- Takes drive from one front axle of a rail cart to the other, so that both wheels turn together.
- Datum: the end face of the left axle; the right axle's face is 610 away on the same line.
- A gear coupling sits on each axle end. Each has a 45 bore, leaves a 5 mm gap between the shaft ends, takes 70 of this shaft and uses a 14 × 9 × 63 key.
- The couplings take up small misalignment.
- A motor housing comes within 127 of the shaft's axis.
- Torque: 1,500 N m at worst, if one wheel does all the work; 18 rpm, both directions.
- Twist between the couplings should not let one wheel lag the other by more than 2 mm at their 350 mm treads.
- 60 a year.

Stiffness sets the middle of this shaft. At 1,500 N m a 45 mm bar would twist 0.021 rad over the 460 between couplings, or 3.8 mm at the tread. At 60 mm the twist is 0.0068 rad, or 1.2 mm.

So the shaft is 60 mm bright bar, left as drawn in the middle, with both ends turned and ground to 45 for 70 mm. The shoulders stop the couplings. The length is 610 − 2 × 5 = 600.

Torsion is 84 MPa in the ends and 35 in the middle. C45 carries that, though the keyways raise it locally.

Each end has a closed keyway for the 63 mm key. The ends are ground 0.04 over size for a press fit, because the key alone would see about 390 MPa at full torque. That joint should be torque-tested.

CAD program (CadQuery, mm):

```python
"""Cross shaft. z runs along it to the right axle; z = 0 is its left end, 5 from the left axle's end face."""

from math import radians, tan
import cadquery as cq

COUPLING_KEY = (14, 9, 63, 5.5, 3.8)
STUB_D, STUB_L, STUB_GAP = 45, 70, 5  # shaft ends in the gear couplings
STUB_FIT = STUB_D + 0.04  # p6
CENTRE_HOLE = 6  # depth of the 60 degree centres in the shafts' ends
LEFT_STUB_X, RIGHT_STUB_X = -320, 430  # the axles' own shoulders, where the couplings' far ends stop, measured across the cart from its middle
CROSS_SHAFT_D, CROSS_SHAFT_L = 60, RIGHT_STUB_X - LEFT_STUB_X - 2 * (STUB_L + STUB_GAP)


def shaft_outline(steps):
    """(radius, z) points of a shaft whose steps are (diameter, from z, to z), with a lead-in on every step."""
    points = []
    for k, (d, z0, z1) in enumerate(steps):
        before = steps[k - 1][0] if k else 0
        after = steps[k + 1][0] if k + 1 < len(steps) else 0
        points += [(d / 2 - 1, z0), (d / 2, z0 + 1)] if before < d else [(d / 2, z0)]
        points += [(d / 2, z1 - 1), (d / 2 - 1, z1)] if after < d else [(d / 2, z1)]
    return points


CROSS_SHAFT = [(STUB_FIT, 0, STUB_L), (CROSS_SHAFT_D, STUB_L, CROSS_SHAFT_L - STUB_L),
               (STUB_FIT, CROSS_SHAFT_L - STUB_L, CROSS_SHAFT_L)]


def key_seat(key, d, z):
    """The floor of a keyway on a shaft's +x side; the plane's x runs along the shaft."""
    return cq.Plane(origin=(d / 2 - key[3], 0, z), xDir=(0, 0, 1), normal=(1, 0, 0))


def shaft(steps, keyways):
    start, end, mouth = steps[0][1], steps[-1][2], CENTRE_HOLE * tan(radians(30))
    part = (
        cq.Workplane("XZ")
        .polyline([(0, start + CENTRE_HOLE), (mouth, start), *shaft_outline(steps), (mouth, end), (0, end - CENTRE_HOLE)])
        .close()
        .revolve(360, (0, 0, 0), (0, 1, 0))
    )
    for key, d, z in keyways:
        part = part.cut(cq.Workplane(key_seat(key, d, z)).slot2D(key[2], key[0]).extrude(key[1]))
    return part


result = shaft(CROSS_SHAFT, [(COUPLING_KEY, STUB_D, z) for z in (STUB_L / 2, CROSS_SHAFT_L - STUB_L / 2)])
```
